Background: a pasta machine's thickness knob is an open steel cup with a nut inside. This part closes the cup and is the face that the cook sees.

- Cup mouth: 46 mm outside diameter, 1 mm wall.
- Six shallow dents in the cup's side run out 1.9 mm below the rim. At 3 mm below the rim they are still about 0.7 mm deep and 9 mm wide.
- The nut and shaft end 1 mm below the rim.
- It must stay on in daily use without screws or glue. Service staff must be able to take it off with a thin blade, to reach the nut.
- The knob is pulled and turned by the cup, so this part carries only chance touches.
- Floury, damp hands; wiped clean.
- One per machine, 50,000 a year.

It is a shallow lid that holds by its own grip, so it is drawn from 0.5 mm DC01 steel and chromed like the rest of a visible knob.

The skirt's bore is 45.9 mm, 0.1 mm less than the cup, and it is pressed 3 mm over the rim. A restrike after drawing sizes the skirt, since the fit depends on that 0.1 mm. The same blow tightens the outer edge to a 1.5 mm radius.

The 3 mm grip is chosen with the dents in mind. Near the rim, the skirt holds on a full circle. Its lower edge bridges the dents and leaves an opening about 0.6 mm deep, where a blade can prise the cap off.

The cap is 5.8 mm high overall. The cup's rim stops below the inner corner radius, so the skirt seats on its straight part. The face rises 1 mm to a 27.6 mm flat (30 mm before its edge is blended), which stiffens the thin sheet.

CAD program (CadQuery, mm):

```python
"""Knob cap. Pressed over the cup's rim; a blade prises it off where its skirt bridges a dent.

z = 0 is the skirt's lower edge, 3 mm below the cup's rim; the face is toward +z."""

import cadquery as cq

CUP_D = 46
CAP_T, CAP_H, CAP_EDGE, CAP_CROWN, CAP_FLAT_D, CAP_BLEND = 0.5, 4.8, 1.5, 1, 30, 20
CAP_TIGHT = 0.1


def cap_form(inset=0):
    wall, crown = (CUP_D - CAP_TIGHT) / 2 + CAP_T - inset, CAP_H + CAP_CROWN - inset
    edge, blend = (wall, CAP_H - inset), (CAP_FLAT_D / 2, crown)
    profile = (
        cq.Sketch()
        .polygon([(0, 0), (wall, 0), edge, blend, (0, crown), (0, 0)])
        .vertices(cq.selectors.NearestToPointSelector((*edge, 0)))
        .fillet(CAP_EDGE - inset)
        .reset()
        .vertices(cq.selectors.NearestToPointSelector((*blend, 0)))
        .fillet(CAP_BLEND)
        .reset()
    )
    return cq.Workplane("XZ").placeSketch(profile).revolve(360, (0, 0, 0), (0, 1, 0))


result = cap_form().cut(cap_form(CAP_T))
```
